This is the hot surface of a laboratory hotplate stirrer, which carries beakers up to 105 mm across and 10 kg at up to 380 °C, under spills of water and ethanol. Measured down from the working surface on its axis, a heater pack of 128 mm diameter presses against the underside and ends 7.5 mm down. Magnets turn 9 mm down and must act through the plate. Six M4 studs with 5.5 mm flanges hang from the underside, at the centre, at (±36.5, ±36.5) and at (−22, 31) mm; the four outer ones pull down with 52 N each, and the centre one, whose spring presses the pack up, with 120 N. Drips from the edge must land on a conical skirt, 127 mm across at 14.5 mm down and 138.7 mm at 26.5 mm down. We need 10,000 a year.

The magnets' field has to pass, so the plate is non-magnetic stainless steel 304, with a fired white ceramic coat against spills. The pack backs it almost to the edge, so 1 mm is enough and keeps the magnets close.

I draw it as a shallow inverted dish. The top has no holes, because the studs are welded underneath, so no spill can reach the heater. The edge radius is 3 mm outside and 2 mm inside, twice the thickness, which suits drawing. It leaves 129 mm flat on both faces, so the 128 mm pack lies flat inside.

The rim is 11 mm deep and hides the pack's edge with 3.5 mm to spare. Its walls open by 3 degrees, so the dish leaves the punch freely. The lower edge is then 136.2 mm across, and drips fall 1.3 mm inside the skirt's edge.

The model, in OpenSCAD:

```openscad
// Top plate.

$fn = 360;

PLATE_D = 135;
PLATE_H = 11;
PLATE_T = 1;
PLATE_R = 3;
PLATE_FLARE = 3;

ARC_STEPS = 24;

// A solid upturned dish whose top lies on z = 0.
module dish(top_d, height, flare, radius) {
    arc_x = top_d / 2 - radius * tan(45 - flare / 2);
    rotate_extrude()
        polygon(concat(
            [[0, -height], [top_d / 2 + height * tan(flare), -height]],
            [for (i = [0 : ARC_STEPS])
                let (a = flare + (90 - flare) * i / ARC_STEPS)
                [arc_x + radius * cos(a), -radius + radius * sin(a)]],
            [[0, 0]]
        ));
}

module dish_inside(top_d, height, flare, radius, t) {
    translate([0, 0, -t])
        dish(top_d - 2 * t * tan(45 - flare / 2), height, flare, radius - t);
}

difference() {
    dish(PLATE_D, PLATE_H, PLATE_FLARE, PLATE_R);
    dish_inside(PLATE_D, PLATE_H, PLATE_FLARE, PLATE_R, PLATE_T);
}
```
